A trolley drags the end of a cable chain along a robot arm. The chain ends beside a post on the trolley, and this part bridges the gap.

Measured from the post's axis, x outward from the arm and y toward the column:
- Post: 40 mm square steel tube, 3 mm wall, upright. The part is welded across its top.
- Chain end: 75 mm wide, of 48 mm pitch, lying on top. Two M6 inserts, 9 mm deep, at x = 68 and 96, y = -16, open downward.
- Screws: M6 × 12, put in from below.
- Load: 100 N in any direction when the trolley hits its stop.

Make 120 a year.

A flat plate is enough, because the chain end and the post's top can share one level. It is laser-cut from S235 to suit the welded post.

The plate measures 150 × 63 mm with 5 mm corners. It starts 25 mm behind the post's axis, which leaves a 5 mm ledge for the weld, and runs out to 125 mm, just past the chain end.

The thickness follows from the screws: 6 mm of plate leaves 6 mm of an M6 × 12 in the insert, one diameter, without touching the bottom. It is also strong enough. From the post's face to the screws' middle is 62 mm, so 100 N makes 6.2 Nm, and 63 × 6 mm of section sees 16 MPa. Two 6.6 mm holes complete it.

The model, in CadQuery:

```python
"""Shelf. The post's axis is at x = 150, y = 140 here, and its top at z = 0."""

import cadquery as cq

CLEAR = {4: 4.5, 5: 5.5, 6: 6.6, 8: 9, 10: 11, 12: 13.5, 16: 18}  # clearance holes, ISO 273 medium except for M16
SHELF_X, SHELF_Y, SHELF_T = (125, 275), (102, 165), 6
ARM_TRACK_PITCH = 48
TRACK_SCREWS = (-14, 14)
ARM_TRACK_X = 232
ARM_TRACK_END = 100

SHELF_HOLES = [(ARM_TRACK_X + dx, ARM_TRACK_END + ARM_TRACK_PITCH / 2) for dx in TRACK_SCREWS]

shelf = (
    cq.Workplane("XY")
    .center(sum(SHELF_X) / 2, sum(SHELF_Y) / 2)
    .box(SHELF_X[1] - SHELF_X[0], SHELF_Y[1] - SHELF_Y[0], SHELF_T, centered=(True, True, False))
    .edges("|Z")
    .fillet(5)
    .faces(">Z")
    .workplane(origin=(0, 0, SHELF_T))
    .pushPoints(SHELF_HOLES)
    .hole(CLEAR[6])
)

result = shelf
```
